Eight countersunk screws sit round a robot's elbow tube, and nobody should see or touch them. Design what hides them, in the customer's light blue.

Datum: the tube's end face. The seat is 88 mm across and runs 11 mm back from that face to a step, where the tube is 90.4 mm across. The screw heads lie just below the seat's surface. The next link starts 1 mm beyond the face and turns ±175°; don't rub on it.

The piece goes on after the screws, over that next link, whose head measures 153 x 91 mm at most. A technician must be able to move it aside and put it back. It is splashed with soft drinks and wiped daily. No load. We build 1,500 robots a year, one in each.

It has to pass a head far bigger than its seat and still fit snugly, so it is a closed elastic ring. The way round the head is at most 2 × (153 + 91) = 488 mm; the ring measures 264 mm round its bore. That is a stretch of 85% at worst, which silicone takes and recovers from. Silicone also stands wiping and is coloured right through. It is compression moulded.

The bore is 84 mm, 4 mm under the seat, so the ring sits with nearly 5% of stretch. Only that grip and the step hold it; there is no lip at the open end. Silicone grows about 0.025% a degree, so a tube and ring 30 °C warmer than the room lose 0.6 mm of the 4 mm, and a moulding tolerance of ±0.5 mm can take another 0.5 mm. That leaves 2.9 mm, still over 3% of stretch. A bore only 0.8 mm under the seat could end up 0.3 mm too wide, and a loose ring wanders under the cloth and rubs on the turning link.

It is moulded 11 mm wide. Stretched on its seat it narrows by about 0.25 mm, so against the step it ends just short of the tube's face and leaves the 1 mm gap to the turning link. The wall is 1.6 mm; on its seat the ring stands about 0.4 mm proud of the tube, and a fingertip can roll it aside. The edges are broken by 0.2 mm.

The model, in CadQuery:

```python
"""Blue band."""

import cadquery as cq

ELBOW_OFFSET = 50  # from the elbow's pivot axis to the tube's axis
BAND_Z = 202  # end of the elbow's neck
BAND_WIDTH = 11
BAND_STRETCH = 2  # the band is moulded so much under its seat's radius
BAND_WALL = 1.6  # as moulded
ELBOW_NECK = [(-12, 10, 4), (10, 33, 11), (40, 44.5, 23), (80, 46.7, 37), (130, 46.3, 47.5), (170, 45.6, ELBOW_OFFSET), (BAND_Z, 45, ELBOW_OFFSET)]
BAND_RADIUS = ELBOW_NECK[-1][1] - 1  # of the band's seat

bore = 2 * (BAND_RADIUS - BAND_STRETCH)

result = (
    cq.Workplane("XY")
    .circle(bore / 2 + BAND_WALL)
    .circle(bore / 2)
    .extrude(-BAND_WIDTH)
    .faces("|Z")
    .edges()
    .chamfer(0.2)
)
```
